A motor's terminal box, open at the top, needs a lid that keeps out dust and hose water to IP55 and comes off when an electrician connects the cable. The lid presses a rubber gasket, 100 mm square outside and 82 mm inside, from 1.5 to 1.2 mm against the box's rim, which has M4 threads at the corners of a 90 mm square for screws with 8 mm heads. Live studs at 400 V end 3.7 mm below the lid's sealing face, within 30 mm of the centre one way and 10 mm the other, and 39 mm is free above that face; 6,000 lids are made a year.

The lid has to press evenly on a gasket and keep its distance from live studs. At 6,000 a year it is die cast in A380, with draft on all sides so that it leaves a two-part die.

The rim is 98 mm square and 5 mm thick, to stay stiff over the 90 mm between screws. Its sealing face is about 7 mm wide, and small ears at the corners surround the 4.5 mm screw holes.

A flat lid would lie 3.7 mm above the studs. The middle is therefore raised and hollowed 7.5 mm deep, which makes the distance 11.2 mm. The roof is 2.5 mm thick and the whole lid 10 mm high.

The raised part has 14 mm corners, which leave about 1.5 mm beside the screw heads; square corners would run under them. Inside, 12 mm corners keep some 7 mm of sealing face between the hollow and each screw hole, so water that follows a screw stays outside the seal.

CAD program (build123d, mm):

```python
"""Terminal lid."""

from functools import cache
from build123d import *

DRAFT = 1.5


def rect(x0, x1, y0, y1):
    (x0, x1), (y0, y1) = sorted((x0, x1)), sorted((y0, y1))
    return [(x0, y0), (x1, y0), (x1, y1), (x0, y1)]


def square(half):
    return rect(-half, half, -half, half)


CLEAR = {3: 3.4, 4: 4.5, 5: 5.5, 6: 6.6, 8: 8.4, 10: 11}
BOX_W = 44
RIM_W = 49
LID_T = 5
LID_H = 10
LID_SCREWS = square(45)
CUT = Mode.SUBTRACT


def drafted(outline, z0, z1, corner=0, taper=DRAFT):
    """A polygon or sketch drawn from z0 to z1, narrowing by the taper."""
    with BuildPart() as body:
        with BuildSketch() as base:
            Polygon(*outline, align=None) if isinstance(outline, list) else add(outline)
            if corner:
                fillet(base.vertices(), corner)
        extrude(amount=abs(z1 - z0))
        if taper:
            draft(body.faces().filter_by(Axis.Z, reverse=True), Plane.XY, taper)
    return Pos(0, 0, z0) * (body.part if z1 > z0 else body.part.mirror(Plane.XY))


@cache
def lid_casting():
    with BuildPart() as lid:
        add(drafted(square(BOX_W + 1.5), LID_T - 1, LID_H, 14, 25))
        fillet(lid.edges().group_by(Axis.Z)[-1], 1)
        add([drafted(square(RIM_W), 0, LID_T), *[Pos(p) * drafted(square(6), 0, LID_T, 3) for p in LID_SCREWS]])
        add(drafted(square(BOX_W - 2), -1, LID_H - 2.5, 12, 12), mode=CUT)
    return lid.part


with BuildPart() as lid:
    add(lid_casting())
    with Locations(*LID_SCREWS):
        Hole(CLEAR[4] / 2)

result = lid.part
```
